- This bar joins two hollow weights through a toy robot's fist to make a dumbbell.
- Datum: the fist's centre, along the bar. Millimetres, alike at both ends.
- The fist is 19.6 through. Its passage is a cross, with arms 7.7 long and 2.6 wide.
- Each weight sits against the fist at 9.8. Its end wall, to 11.2, and a rib, from 15.1 to 16.2, continue the same cross.
- Inside the weight, a plate from 25.7 to 26.7 has a hole 6 square. Behind it there is free room to 29.1.
- A worker pushes the weights on by hand, at any quarter turn, without tools. They must stay on through play and shaking.
- A complete dumbbell weighs about 10 g.
- 200,000 a year.

The bar fills the cross passage with two crossed blades, 7.5 mm wide and 2.4 mm thick, so neither fist nor weight can turn on it. Beyond 17 mm from the centre only one blade goes on, split into two prongs that snap through the square hole.

Each prong has a catch that stands 0.75 mm outside the hole's edge and must bend in by that much. From root to catch it is about 9.5 mm long and 1.55 mm thick at the root, thinning to 1 mm. That gives a strain of 1.5 × 1.55 × 0.75 / 9.5² = 1.9 %, which acetal takes again and again. The outer slope is gentler than the inner one, so a weight goes on more easily than it comes off; I expect about 7 N and 11 N, to be tested.

It is moulded lying flat and parted through the middle of the forks, so the catches need no slides.

The model, in build123d:

```python
"""Dumbbell bar. It goes through the fist; a weight snaps on each end, at any quarter turn, with about 7 N and comes off with 11"""

from build123d import *

FIST_HALF = 9.8
BAR_HALF, BAR_T, FORK_ROOT, PRONG, CATCH, BAR_END = 3.75, 2.4, 7.2, 2.95, 16.9, 19


def flipped(points):
    return [(-a, b) for a, b in points]


root, catch, end = (FIST_HALF + z for z in (FORK_ROOT, CATCH, BAR_END))
prong = [(BAR_HALF, root - 0.4), (PRONG + 0.1, root + 0.4), (PRONG, catch), (BAR_HALF, catch + 0.7), (PRONG, end), (PRONG - 1, end), (PRONG - 1.45, root + 0.9), (PRONG - 2.1, root)]
rib = [(BAR_HALF, root - 0.8), (BAR_HALF - 0.5, root - 0.1)]
with BuildPart() as bar:
    for plane, corner in ((Plane.YZ, prong), (Plane.XZ, rib)):
        top = corner + flipped(corner[::-1])
        with BuildSketch(plane):
            Polygon(*top, *[(-u, -z) for u, z in top], align=None)
        extrude(amount=BAR_T / 2, both=True)

result = bar.part
```
